Design the mount that hangs a 2.4 kg motor under a coil winder's deck; 200 a year. The datum is the motor's axis, which is level, and its flange face. The motor is 115 long from that face, with its weight near the middle. The flange is 80 square with a 70 spigot and four M6 holes on a 90 circle, at 45° to the vertical. The deck's underside lies 63.2 above the axis. Two M8 bolts go up through it, 39 from the flange face on the motor's side, one 20.1 in front of the axis and one 21.9 behind. A toothed belt runs up from the shaft, 13.4 beyond the flange face, and pulls with up to 200 N. To fit and tighten the belt, the motor must slide 8 up and 2 down.

One bend makes this part: a leg flat under the deck and a plate for the motor's flange, from zinc-plated S235, 4.76 thick and 96 wide. The belt pulls upward, but outside the leg, whose flat begins 4.8 from the flange face on the motor's side, 18.2 from the belt. So belt and motor weight lever the leg about the bend, and the bolts, 34.2 further on, hold it up against the deck with (200 × 18.2 + 24 × 52)/34.2 = 143 N. That is some 70 N each, little for an M8.

Motor screws and spigot need slots 10 mm longer than their holes. These run into each other, so I open them to one window 70.5 wide. That leaves a strip of 12.75 at each side. Belt and motor weight bend the plate with 200 × 11 + 24 × 59 = 3,600 N mm. The two strips have 2 × 12.75 × 4.76²/6 = 96 mm³, which gives 38 MPa.

The plate ends 48 below the axis, past the lower screws at the bottom of their travel. The sheet is laser-cut with all its openings and then bent to an inside radius of one thickness.

The model, in OpenSCAD:

```openscad
// Motor bracket. The origin isn't on the motor: z = 0 is the deck's top face, z points up and y to the rear.
// The motor's axis runs along x at MOTOR; its flange face is at x = MOTOR_X, and the motor lies on the +x side.

$fn = 96;

function polar(length, angle, start = [0, 0]) = start + length * [cos(angle), sin(angle)];

FLAT_5 = 4.76;
FLAT_6 = 6.35;
CLEAR_6 = 6.6;
CLEAR_8 = 9;
DECK_T = FLAT_6;
RING = [286, 136];
RING_BORE = 90;
PEDESTAL_FACE = -40;
PEDESTAL_BOLTS = [[-57, 358], [-57, 400]];
ROLLER_D = 20;
ROLLER_R = (RING_BORE - ROLLER_D) / 2;
DRIVE_ANGLE = 38;
DRIVE_SPREAD = 35;
MODULE = 1;
GEAR_TEETH = 60;
PINION_TEETH = 36;
GEAR_SPAN = MODULE * (GEAR_TEETH + PINION_TEETH) / 2;
ROLLER = polar(ROLLER_R, DRIVE_SPREAD);
INPUT = polar(ROLLER[0] + sqrt(pow(GEAR_SPAN, 2) - pow(ROLLER[1], 2)), DRIVE_ANGLE, RING);
MOTOR = polar(252.5, -82, INPUT);  // for a belt of 600; y, z
MOTOR_X = -96;
MOTOR_SIDE = 80;
MOTOR_SPIGOT = 70;
MOTOR_TAKE_UP = [-2, 8];
MOTOR_HOLES = [for (a = [45, 135, 225, 315]) polar(45, a)];
MOTOR_WINDOW_H = 56;

eps = 0.01;

function arc(r, from, to, centre, steps = 24) =
    [for (i = [0 : steps]) polar(r, from + (to - from) * i / steps, centre)];

// A vertical slot with round ends, over the motor's take-up.
module take_up_slot(d, at = [0, 0]) {
    hull()
        for (slide = MOTOR_TAKE_UP)
            translate(at + [0, slide]) circle(d = d);
}

module window(size, radius) {
    offset(r = radius)
        square([size[0] - 2 * radius, size[1] - 2 * radius], center = true);
}

// Section of the sheet in x, z, bent to an inside radius of one thickness.
module folded(thickness) {
    top = -DECK_T;
    back = MOTOR_X - thickness;
    bottom = MOTOR[1] - 48;
    bend = [back + 2 * thickness, top - 2 * thickness];
    polygon(concat(
        [[PEDESTAL_FACE, top]],
        arc(2 * thickness, 90, 180, bend),
        [[back, bottom], [MOTOR_X, bottom]],
        arc(thickness, 180, 90, bend),
        [[PEDESTAL_FACE, top - thickness]]
    ));
}

module opening() {
    take_up_slot(MOTOR_SPIGOT + 0.5);
    for (at = MOTOR_HOLES)
        take_up_slot(CLEAR_6, at);
    // the screws' slots run into the spigot's
    translate([0, (MOTOR_TAKE_UP[0] + MOTOR_TAKE_UP[1]) / 2])
        window([MOTOR_SPIGOT + 0.5, MOTOR_WINDOW_H], 3);
}

module motor_bracket() {
    difference() {
        translate([0, MOTOR[0], 0])
            rotate([90, 0, 0])
                linear_extrude(height = MOTOR_SIDE + 16, center = true)
                    folded(FLAT_5);

        for (at = PEDESTAL_BOLTS)
            translate([at[0], at[1], -DECK_T - FLAT_5 - eps])
                cylinder(d = CLEAR_8, h = FLAT_5 + 2 * eps);

        translate([MOTOR_X - FLAT_5 - eps, MOTOR[0], MOTOR[1]])
            rotate([90, 0, 90])
                linear_extrude(height = FLAT_5 + 2 * eps)
                    opening();
    }
}

motor_bracket();
```
